A simulator's roll drive hangs from a pivot housing, and this part fixes that housing to a tie of the base, 20 times a year. The tie's outer face is 60 mm high, with two 8 mm T-slots 15 mm above and below its middle and a reamed 6 mm hole at the middle, which is the datum. The housing's foot is 80 mm wide, has four M6 clearance holes at ±31 mm along the tie and ±11 mm across it, and is centred 7.5 mm above datum. Below it the drive's arm swings 15° each way, so the middle 72 mm must stay free from 14 mm below datum downward; at worst the drive pulls with 2,050 N and twists the joint about the tie's long axis with 450 N·m.

The housing's holes do not line up with the tie's slots, so a plate has to carry the load from one pattern to the other. The twist governs. Four M6 screws at ±50 and ±15 mm hold the plate, and it pries about its edge, 42 mm from the pulled pair: 450 N·m / 0.042 m / 2 = 5.4 kN per screw. The lips of the tie's slots must be pull-tested at that load.

That calls for a stiff plate, so it is 10 mm S355, laser-cut to 136 × 55 mm. Four M6 threads take the housing, and 10 mm of steel gives them full depth. A 6 mm dowel pressed in at datum sets the plate on the tie, because slot nuts alone could slide. A notch 76 mm wide, starting 12 mm below datum, leaves the arm free to swing.

The model, in build123d:

```python
"""Swivel plate."""

from math import atan, cos, degrees, radians, sin, sqrt, tan
from build123d import *

def sind(angle):
    return sin(radians(angle))


def cosd(angle):
    return cos(radians(angle))


def tand(angle):
    return tan(radians(angle))


def polar(radius, angle):
    return radius * cosd(angle), radius * sind(angle)


PITCH = {3: 0.5, 4: 0.7, 5: 0.8, 6: 1, 8: 1.25, 10: 1.5, 12: 1.75}  # ISO metric coarse
CLEAR = {3: 3.4, 4: 4.5, 5: 5.5, 6: 6.6, 8: 9}
TAP_DRILL = {3: 2.5, 4: 3.3, 5: 4.2, 6: 5, 8: 6.8, 10: 8.5, 12: 10.2}
DOWEL_PRESS = 0.02  # a dowel is pressed into a hole reamed so much under size, and slides in one of its own size
BAR = 30
LEG_FLATS = 75
LEGS = 8
LEG_SLOPE = 45
LEG_LENGTH = 425
FOOT_CIRCLE, KNEE_HEIGHT = 580, 108
BAY = 360 / LEGS
FACE_SLOPE = degrees(atan(tand(LEG_SLOPE) / cosd(BAY / 2)))
WIDE_TIE = 388
LEFT_BAY = 6
TIE_DOWEL = (6, 16)  # it sets a drive's mount on the middle of its tie
BALL_D = 30
BALL_SUNK = 1.2
SHIM = 1  # nominal: each is picked in steps of 0.1 until all eight balls touch the bowl
BOWL_R = 400
BALL_RUN, BALL_RISE = polar(LEG_LENGTH + SHIM - BALL_SUNK, LEG_SLOPE)
CENTRE_HEIGHT = KNEE_HEIGHT + BALL_RISE + sqrt((BOWL_R + BALL_D / 2) ** 2 - (FOOT_CIRCLE - BALL_RUN) ** 2)
SWIVEL_WIDTH, SWIVEL_EDGES, SWIVEL_THICK, SWIVEL_NOTCH, SWIVEL_FIX = 136, (-27, 28), 10, (76, -12), 50
SWIVEL_LEAN, SWIVEL_R = 5, 420
SWIVEL_ANGLE = 90 - FACE_SLOPE + SWIVEL_LEAN
HOUSING = (44, 36, 43)
HOUSING_SCREW = (31, 11)
LOW = (Align.CENTER, Align.CENTER, Align.MIN)
SIDES = (-1, 1)


def facing(at, normal, x_dir=None):
    """A place whose z axis is the normal."""
    return Location(Plane(origin=at, z_dir=normal, x_dir=x_dir))


def point(place, *at):
    return (place * Pos(*at)).position


def corners(x, y):
    return [(i * x, j * y) for i in SIDES for j in SIDES]


def hole(at, along, d, depth, **more):
    """A drilled hole, from its mouth inward."""
    return dict(at=tuple(Vector(at)), along=tuple(Vector(along)), d=d, depth=depth, **more)


def tapped(at, along, thread, depth):
    return hole(at, along, TAP_DRILL[thread], depth + 3 * PITCH[thread], tap=thread, tap_depth=depth)


def drill(holes):
    """Cuts holes, with their threads, countersinks and drill points, from the piece being built."""
    for h in holes:
        r = h.get("ream", h["d"]) / 2
        with Locations(facing(h["at"], h["along"])):
            Cylinder(r, h["depth"], align=LOW, mode=Mode.SUBTRACT)
            if "tap" in h:
                Cylinder(h["tap"] / 2, h["tap_depth"], align=LOW, mode=Mode.SUBTRACT)
            if "countersink" in h:
                Cone(h["countersink"] / 2, r / 2, h["countersink"] / 2 - r / 2, align=LOW, mode=Mode.SUBTRACT)
            if h.get("blind"):
                with Locations((0, 0, h["depth"])):
                    Cone(r, 0, 0.6 * r, align=LOW, mode=Mode.SUBTRACT)


def reamed(at, along, d, depth, pressed=False):
    """A dowel's hole."""
    return hole(at, along, d - 0.2, depth, ream=d - DOWEL_PRESS * pressed)


CENTRE = Pos(0, 0, CENTRE_HEIGHT)
KNEES = [Rot(0, 0, BAY * (k + 0.5)) * Pos(0, -FOOT_CIRCLE, KNEE_HEIGHT) for k in range(LEGS)]
LEG_FRAMES = [knee * Rot(-LEG_SLOPE, 0, 0) for knee in KNEES]


def tie_end(along):
    """Where a tie meets the slot of the leg at its right."""
    return point(LEG_FRAMES[0], -LEG_FLATS / 2, 0, along)


def tie_frame(bay, along):
    end = tie_end(along)
    return Rot(0, 0, BAY * bay) * Pos(0, end.Y, end.Z) * Rot(FACE_SLOPE, 0, 0)


ROLL_CARRIER = CENTRE * facing((0, 0, 0), (0, 1, 0), (0, 0, -1))
SWIVEL_PLATE = tie_frame(LEFT_BAY, WIDE_TIE) * Pos(0, 0, BAR / 2)
YOKE_AT = ROLL_CARRIER * Rot(0, 0, SWIVEL_ANGLE)
SWIVEL = YOKE_AT * facing((SWIVEL_R, 0, 0), (1, 0, 0), (0, 1, 0))  # the housing's inner end; z points away from the bowl's centre
SWIVEL_MIDDLE = point(SWIVEL_PLATE.inverse() * SWIVEL, 0, 0, HOUSING[1] / 2)
HOUSING_Y = SWIVEL_MIDDLE.Y - (SWIVEL_MIDDLE.Z - SWIVEL_THICK) * tand(SWIVEL_LEAN)
SWIVEL_SCREWS, HOUSING_SCREWS = corners(SWIVEL_FIX, BAR / 2), corners(*HOUSING_SCREW)
SWIVEL_PLATE_HOLES = [tapped((x, y + HOUSING_Y, SWIVEL_THICK), (0, 0, -1), 6, SWIVEL_THICK + 2) for x, y in HOUSING_SCREWS]
SWIVEL_PLATE_HOLES += [hole((x, y, SWIVEL_THICK), (0, 0, -1), CLEAR[6], SWIVEL_THICK + 3) for x, y in SWIVEL_SCREWS]
SWIVEL_PLATE_HOLES += [reamed((0, 0, 0), (0, 0, 1), TIE_DOWEL[0], SWIVEL_THICK + 4, pressed=True)]


def swivel_outline():
    """The notch leaves room for the carrier to swing."""
    with BuildSketch() as outline:
        with Locations((0, SWIVEL_EDGES[0])):
            RectangleRounded(SWIVEL_WIDTH, SWIVEL_EDGES[1] - SWIVEL_EDGES[0], 4, align=(Align.CENTER, Align.MIN))
        with Locations((0, SWIVEL_NOTCH[1])):
            RectangleRounded(SWIVEL_NOTCH[0], BAR, 5, align=(Align.CENTER, Align.MAX), mode=Mode.SUBTRACT)
    return outline.sketch


with BuildPart() as plate:
    extrude(swivel_outline(), SWIVEL_THICK)
    drill(SWIVEL_PLATE_HOLES)

result = plate.part
```
